Each row of ten protectors in a telephone block needs a common earth that a blade meets before anything else. Datum: row's middle at the block's front; x right, y back, z up, in mm.
- Blades every 13.5 from x -60.75, 1 thick, centred on z 0; touch them from below at y 26, with at least 0.5 N. Line springs, 1.5 wide, stand 3.375 either side of each blade's middle; keep 2 of air.
- The plastic base has a flat underside at z -4.9, y 44 to 111, with openings 3.4 wide in line with the blades, y 41.5 to 64. Just in front of these, the floor of the pockets that take the blades is at z -3.9. Studs, Ø2, for staking: x ±13.5 and ±40.5, y 106.
- Its rear wall has openings 6.4 wide, z -3.5 to -2.5, at x -30, -16.5, 10.5 and 24.
- Earth bar: slot 4.3 × 1.1 at x -42.5, z 3, y 116.4 to 117.6; soldered. The row shifts 0.25 in depth.
- 2.5 A. 200,000 a year.

The part must be both spring and conductor, so it is 0.38 mm brass C260 in spring temper, from a progressive die.

A flat 128 mm wide covers the base's underside. Ten fingers rise from its front edge, step onto the pocket floor and slope up at 20° to a crest at y 26. At rest the crest stands 1 mm above the blade's lower face; I estimate 1.2 N, to be tested. Each finger narrows from 3 to 1.2 mm, which leaves 2 mm to the line springs beside the crest.

The fingers can't go straight up into place. They enter the openings 20 mm too far back, and the strip then slides forward. Four folded clips hook round the sill of the rear wall, and the studs are staked through slots. The slots are long because the strip first bows over the studs.

A 4 mm tail leads to the bar. Its crank, about 8 mm high, gives when the row shifts, and its chamfered tip finds the slot.

CAD program (FreeCAD, mm):

```python
"""Earth strip. A protector's blade meets its finger here first, then the line fingers, and the alarm finger last.
Clips hook round the base's sill, and a cranked tail leads to the earth bar."""

import FreeCAD as App
import Part
from FreeCAD import Vector
from math import cos, radians, sin

PAIRS = 10
PAIR_PITCH = 13.5
PLAY = 0.2
CELL_X = [PAIR_PITCH * (k - (PAIRS - 1) / 2) for k in range(PAIRS)]
DIVIDER_X = [x + PAIR_PITCH / 2 for x in CELL_X[:-1]]
JOINT_Y = 18.5
BODY_H = 14.6
STRIP_T, STRIP_R = 0.38, 0.8
MID_R = STRIP_R + STRIP_T / 2


def slope(drop, angle):
    """The straight that, with a bend at each end, steps a leaf aside by drop."""
    return (drop - 2 * MID_R * (1 - cos(radians(angle)))) / sin(radians(angle))


EARTH_W, EARTH_Y, LEDGE_W, LEDGE_Y, RELIEF = 128, 44, 76, 114.5, 0.6
EARTH_ANGLE, EARTH_FINGER_W, EARTH_TAPER = 20, (3, 1.2), (37.5, 32)
EARTH_LEAF = [(0.3, -50), (slope(1.4, 50), 50), (4, -EARTH_ANGLE), (slope(4, EARTH_ANGLE), 50), (3.8, 0)]  # steps up onto the pocket's floor
CLIP_W, CLIP_LEG = 6, 1.6
CLIP_X = [k * PAIR_PITCH - CLIP_W / 2 for k in (-2, -1, 1, 2)]
BOND_W, BOND_X, BOND_Z, BOND_LEAD = 4, -42.5, 3, 0.7  # the tail that is soldered into the earth bar
STUD_X = DIVIDER_X[1::2]
STUD_Y = 106
STUD_D = 2
STUD_SLOT = CLIP_LEG + PLAY  # the strip bows over the studs until its clips reach the sill
BASE_H = 10.6
REAR_Y = 111
EARTH_Z = -BASE_H / 2 + 0.4  # floor of the earth strip's recess
BOND_LEAF = [(1.2, 90), (slope(BOND_Z - EARTH_Z + STRIP_T / 2, 90), -90), (4.8, 0)]  # its crank gives as the row shifts


def both_sides(outline):
    """An outline's right half, closed by its mirror image."""
    return outline + [(-x, y) for x, y in reversed(outline)]


def prism(outline, bottom, height):
    """Upright solid on a plan outline."""
    points = [Vector(x, y, bottom) for x, y in outline]
    return Part.Face(Part.makePolygon(points + points[:1])).extrude(Vector(0, 0, height))


def leaf(start, heading, legs, x):
    """Section of a bent spring strip, about its middle line."""
    left, right = [], []

    def station():
        across = radians(heading + 90)
        dy, dz = STRIP_T / 2 * cos(across), STRIP_T / 2 * sin(across)
        left.append(Vector(x, start[0] + dy, start[1] + dz))
        right.append(Vector(x, start[0] - dy, start[1] - dz))

    def step(length, angle):
        return start[0] + length * cos(radians(angle)), start[1] + length * sin(radians(angle))

    station()
    for length, turn in legs:
        start = step(length, heading)
        station()
        if turn:
            # each bend has a station halfway and one at its end
            for _ in range(2):
                start = step(2 * MID_R * sin(radians(abs(turn) / 4)), heading + turn / 4)
                heading += turn / 2
                station()

    right.reverse()
    section = []
    for side, other in ((left, right), (right, left)):
        for k in range(1, len(side) - 1, 3):
            section.append(Part.LineSegment(side[k - 1], side[k]))
            section.append(Part.Arc(side[k], side[k + 1], side[k + 2]))
        section.append(Part.LineSegment(side[-2], side[-1]))
        section.append(Part.LineSegment(side[-1], other[0]))
    return Part.Face(Part.Wire([piece.toShape() for piece in section]))


def taper(widths, depths, start, end):
    """Plan of a finger that is wide at its start and narrows between the two depths."""
    wide, narrow = (width / 2 for width in widths)
    return both_sides([(wide, start), (wide, depths[0]), (narrow, depths[1]), (narrow, end)])


z, end = EARTH_Z - STRIP_T / 2, REAR_Y - RELIEF

sheet = leaf((EARTH_Y, z), 180, EARTH_LEAF, -EARTH_W / 2).extrude(Vector(EARTH_W, 0, 0))
outline = taper(EARTH_FINGER_W, EARTH_TAPER, EARTH_Y, JOINT_Y)
fingers = []
for x in CELL_X:
    plan = prism([(x + px, py) for px, py in outline], -BODY_H, 2 * BODY_H)
    fingers.append(sheet.common(plan))

notches = [
    Part.makeBox(CLIP_W + 2 * RELIEF, LEDGE_Y - end, 2 * STRIP_T, Vector(x - CLIP_W / 2 - RELIEF, end, z - STRIP_T))
    for x in CLIP_X
]

slots = []
slot_r = STUD_D / 2 + PLAY
for x in STUD_X:
    front, back, bottom = STUD_Y - STUD_SLOT, STUD_Y, z - STRIP_T
    a, b = Vector(x + slot_r, back, bottom), Vector(x - slot_r, back, bottom)
    c, d = Vector(x - slot_r, front, bottom), Vector(x + slot_r, front, bottom)
    slot = [
        Part.Arc(a, Vector(x, back + slot_r, bottom), b),
        Part.LineSegment(b, c),
        Part.Arc(c, Vector(x, front - slot_r, bottom), d),
        Part.LineSegment(d, a),
    ]
    slots.append(Part.Face(Part.Wire([piece.toShape() for piece in slot])).extrude(Vector(0, 0, 2 * STRIP_T)))

strip = prism(
    both_sides([(EARTH_W / 2, EARTH_Y), (EARTH_W / 2, end), (LEDGE_W / 2, end), (LEDGE_W / 2, LEDGE_Y)]),
    z - STRIP_T / 2,
    STRIP_T,
)
for opening in notches + slots:
    strip = strip.cut(opening)

tails = []
for places, width, legs in ((CLIP_X, CLIP_W, [(RELIEF, 180), (CLIP_LEG, 0)]), ([BOND_X], BOND_W, BOND_LEAF)):
    for x in places:
        tails.append(leaf((end, z), 0, legs, x - width / 2).extrude(Vector(width, 0, 0)))

strip = strip.multiFuse(fingers + tails).removeSplitter().Solids[0]

tip = max(vertex.Y for vertex in strip.Vertexes)
corners = [
    edge
    for edge in strip.Edges
    if all(vertex.Y > tip - 0.001 for vertex in edge.Vertexes) and edge.BoundBox.XLength < 0.001
]
result = strip.makeChamfer(BOND_LEAD, corners)
Part.show(result)
```
